Two motors in each set of five need a rear cover over the encoder, 40,000 a year in all, to keep out oil, coolant and water jets. Heights count from the rear bracket's face, which is eight-sided, 128.5 mm across flats, with a 72.5 mm round pilot 2 mm high, an O-ring of 102 mm bore and 2 mm cord in a groove 3.2 mm wide and 1.5 mm deep, and four M4 threads at radius 42; the encoder with its plugs fills a 54 mm circle up to 15 mm. On one side the cover carries a feedback receptacle with a 31 × 21 mm flange, an 11.4 mm back reaching 7 mm inward and four 2.2 mm tapping screws on 24 × 14 mm, and the whole may stand 50 mm high. The longer of the two motors, about 13 kg, stands on its cover when it is set down on end.

The cover carries little: a small plug, its own sealing force, and the standing motor, whose 130 N put about 0.2 MPa on the crown's walls. So it is moulded in glass-filled PBT, which stays stiff when warm and takes tapping screws directly.

A low rim, 6 mm high, matches the bracket's outline and covers the O-ring. A solid ring 3.6 mm wide presses the cord, and eight ribs stiffen the rim. The middle rises as a smaller eight-sided crown, 79 mm across and 38 mm high. Its 73 mm inside slips over the pilot and centres the cover.

The receptacle sits at 24.5 mm, so its flange spans 14 to 35 mm and its back lies above the encoder. A flat pad with only 0.6° of draft gives its gasket an even seat, with ribs behind for the screws.

The M4 screws stand inside the O-ring, so each needs a seal under its head. They bear on bosses at 22 mm, in notches in the crown. Walls are 3 mm, but 2.5 mm at the rim's edge and 1.7 mm behind the notches, with 2° of draft.

The part in FreeCAD (millimetres):

```python
"""Cap 130."""

import math
import FreeCAD as App
import Part
from FreeCAD import Vector

CLEAR = {2.5: 2.9, 3: 3.4, 4: 4.5, 5: 5.5, 6: 6.6}
O_CORD = 2


class MINI:  # ten-pin feedback receptacle
    plate = (31, 21)
    pitch = (24, 14)
    panel = 12


class FRAME_130:
    body = 129.6
    rear = 41
    rim = 6
    cap = 38


CAP_O_RING = 102


class CROWN:
    size = 79
    wall = 3
    draft = 2
    screw_r = 42
    boss = 10
    boss_z = 22
    notch = 9
    pad_y = 39.5
    pad_draft = 0.6
    socket_from_end = 13.5
    pilot_hole = 6.4


Z = Vector(0, 0, 1)


def tan(degrees):
    return math.tan(math.radians(degrees))


def polar(r, degrees):
    return r * math.cos(math.radians(degrees)), r * math.sin(math.radians(degrees))


def circle_of(r, count, first=0):
    return [polar(r, first + k * 360 / count) for k in range(count)]


def draft(depth):
    """Degrees of draft on an aluminium die casting's wall of that depth."""
    return math.ceil(570 / (12 * math.sqrt(abs(depth)))) / 10


def outline(centres, radius, z):
    """The wire at z around equal corner arcs, given counterclockwise by their centres."""
    turn = 360 / len(centres)
    # the first corner's arc is centred on the direction of its own centre
    first = 0
    arcs = [Part.makeCircle(radius, Vector(x, y, z), Z, first + k * turn, first + (k + 1) * turn)
            for k, (x, y) in enumerate(centres)]
    edges = []
    for a, b in zip(arcs, arcs[1:] + arcs[:1]):
        edges += [a, Part.makeLine(a.Vertexes[-1].Point, b.Vertexes[0].Point)]
    return Part.Wire(edges)


def prism(profile, z0, z1, taper):
    """The profile at z0, drawn to z1 and narrowing by taper."""
    centres, radius = profile
    end_radius = radius - abs(z1 - z0) * tan(taper)
    return Part.makeLoft([outline(centres, radius, z0), outline(centres, end_radius, z1)], True, True)


def rod(d, z0, z1, taper, at=(0, 0)):
    """A round of diameter d at z0, drawn to z1 and narrowing by taper."""
    height = abs(z1 - z0)
    return Part.makeCone(d / 2, d / 2 - height * tan(taper), height, Vector(*at, z0), Vector(0, 0, z1 - z0))


def turned(profile):
    """Revolves a closed profile of (r, z)."""
    points = [Vector(r, 0, z) for r, z in profile + profile[:1]]
    return Part.Face(Part.makePolygon(points)).revolve(Vector(0, 0, 0), Z, 360)


def octagon(size, radius):
    """Corner centres and corner radius of an octagon, size across its flats."""
    return circle_of((size / 2 - radius) / math.cos(math.radians(22.5)), 8, 22.5), radius


def rounded(w, h, radius, at=(0, 0)):
    """Corner centres and corner radius of a rectangle."""
    x, y = w / 2 - radius, h / 2 - radius
    return [(at[0] + i * x, at[1] + j * y) for i, j in ((1, 1), (-1, 1), (-1, -1), (1, -1))], radius


def cap_size(f):
    return round(f.body - 2 * f.rear * tan(draft(f.rear)), 1)


def socket_z(f):
    return f.cap - CROWN.socket_from_end


def socket_pins(f):
    """The hole for the feedback receptacle, and blind ones for its tapping screws."""
    pins = [rod(MINI.panel + 0.2, 3, -6, 1)]
    for x in (-MINI.pitch[0] / 2, MINI.pitch[0] / 2):
        for y in (-MINI.pitch[1] / 2, MINI.pitch[1] / 2):
            pins.append(rod(1.8, 3, -CROWN.pilot_hole, 0.6, (x, y)))
    place = App.Placement(Vector(0, CROWN.pad_y, socket_z(f)), App.Rotation(Vector(1, 0, 0), -90))
    return [pin.transformed(place.toMatrix()) for pin in pins]


def cap(f):
    """z = 0 is the face that presses the O-ring."""
    under, ring = f.rim - CROWN.wall, (CAP_O_RING + O_CORD) / 2
    shell = prism(octagon(cap_size(f), 3), 0, f.rim, 2)
    shell = shell.cut(prism(octagon(cap_size(f) - 5, 2), 0, under, 2))
    shell = shell.fuse(turned([(ring - 1.8, 0), (ring + 1.8, 0), (ring + 1.9, under), (ring - 1.9, under)])).removeSplitter()

    # ribs
    rib = prism(rounded((cap_size(f) - CROWN.size) / 2, 1.8, 0.5, ((cap_size(f) + CROWN.size) / 4 - 1, 0)), under, 0.5, 1)
    shell = shell.multiFuse([rib.rotated(Vector(0, 0, 0), Z, k * 45) for k in range(8)]).removeSplitter()

    shell = shell.multiFuse([prism(octagon(CROWN.size - 0.2, 5), under, end, CROWN.draft) for end in (0, f.cap)]).removeSplitter()
    shell = shell.makeFillet(1.5, [e for e in shell.Edges if e.CenterOfMass.z > f.cap - 0.01])

    top = CROWN.pad_y + (socket_z(f) - under) * tan(CROWN.pad_draft)
    shell = shell.fuse(prism(rounded(MINI.plate[0] + 0.6, 5, 0.8, (0, top - 2.5)), under, f.cap - 1.8, CROWN.pad_draft)).removeSplitter()

    screws = circle_of(CROWN.screw_r, 4, 45)
    shell = shell.multiFuse([rod(CROWN.boss, under, end, 1, at) for at in screws for end in (0, CROWN.boss_z)]).removeSplitter()
    shell = shell.cut([rod(CROWN.notch + 0.6, f.cap, CROWN.boss_z, 1, at) for at in screws])
    shell = shell.cut([rod(CLEAR[4] + 0.5, 0, CROWN.boss_z, 0.6, at) for at in screws])

    shell = shell.cut(prism(octagon(CROWN.size - 2 * CROWN.wall, 3), 0, f.cap - CROWN.wall, CROWN.draft)).removeSplitter()

    # ribs that take the tapping screws
    shell = shell.multiFuse([
        prism(rounded(5.4, 6, 1.5, (x, CROWN.pad_y - CROWN.pilot_hole + 1)), f.cap - CROWN.wall, socket_z(f) - MINI.pitch[1] / 2 - 2.6, 1)
        for x in (-MINI.pitch[0] / 2, MINI.pitch[0] / 2)
    ]).removeSplitter()
    return shell.cut(socket_pins(f)).removeSplitter()


result = cap(FRAME_130)
Part.show(result)
```
